Background: sewing thread is braked by running it between two equal round plates that a spring squeezes together on a post. This is the plate.

Requirements:
- Post diameter 5.9 mm. The plates must sit loosely enough to settle flat on the thread.
- One plate rests on a 12 mm diameter shoulder of the post; a 12 mm diameter sleeve presses on the other.
- Squeeze: 1 to 32 N.
- Thread: about 0.8 mm thick, abrasive, running all day. The operator slips it in from the side, without looking.
- A 3 mm guide pin stands parallel to the post, 15.5 mm from its axis, and passes both plates.
- Fibre dust; fingers touch the plates.
- Two plates a post, four posts a machine, 300 machines: 2,400 a year.

Thread saws into soft metal, and a groove would make the drag uneven. The working face therefore has to be hard and slippery: 1 mm DC01 sheet, case-hardened and chromed. At 2,400 a year the plate is spun from a pierced blank.

The middle is flat, about 18.5 mm across on the thread's side, so the 12 mm shoulder and sleeve press well inside it. Beyond that the rim slopes away at 28 degrees. Two plates face to face form a mouth about 4.5 mm wide, into which the thread finds its own way.

The bore is 6.4 mm, 0.5 mm over the post, which lets a plate tilt and settle. The outside is 27 mm across. That leaves 0.5 mm to the guide pin when the plate is centred. The play in the bore lets the plate move 0.25 mm toward the pin, and the other 0.25 mm is there for the rim's tolerance. A 27.5 mm rim would have only about 0.25 mm when centred, and the play alone could use that up. A plate that rubs on the pin doesn't settle freely.

A sharp rim cuts fingers and frays thread. The edges of rim and bore are therefore rounded to 0.2 mm, and polished before the plate is hardened and chromed.

The part in CadQuery (millimetres):

```python
"""Tension disc. The thread runs on the face at z = -1."""

from math import atan2, cos, sin, tan
import cadquery as cq

DISC_T = 1

DISC_DISH = [(9, 0), (13.1, 2.2)]  # 27 across the rounded rim, clear of the guide pin
EDGE_R = 0.2  # polished before hardening

(r0, _), (r1, rise) = DISC_DISH
slope = atan2(rise, r1 - r0)

# (radius, z) corners, revolved about Z
result = (
    cq.Workplane("XZ")
    .polyline(
        [
            (3.2, 0),
            (3.2, -DISC_T),
            (r0 + DISC_T * tan(slope / 2), -DISC_T),
            (r1 + DISC_T * sin(slope), rise - DISC_T * cos(slope)),
            (r1, rise),
            (r0, 0),
        ]
    )
    .close()
    .revolve(360, (0, 0, 0), (0, 1, 0))
    .faces("%CYLINDER or >Z")  # bore and rim
    .edges("%CIRCLE")
    .fillet(EDGE_R)
)
```
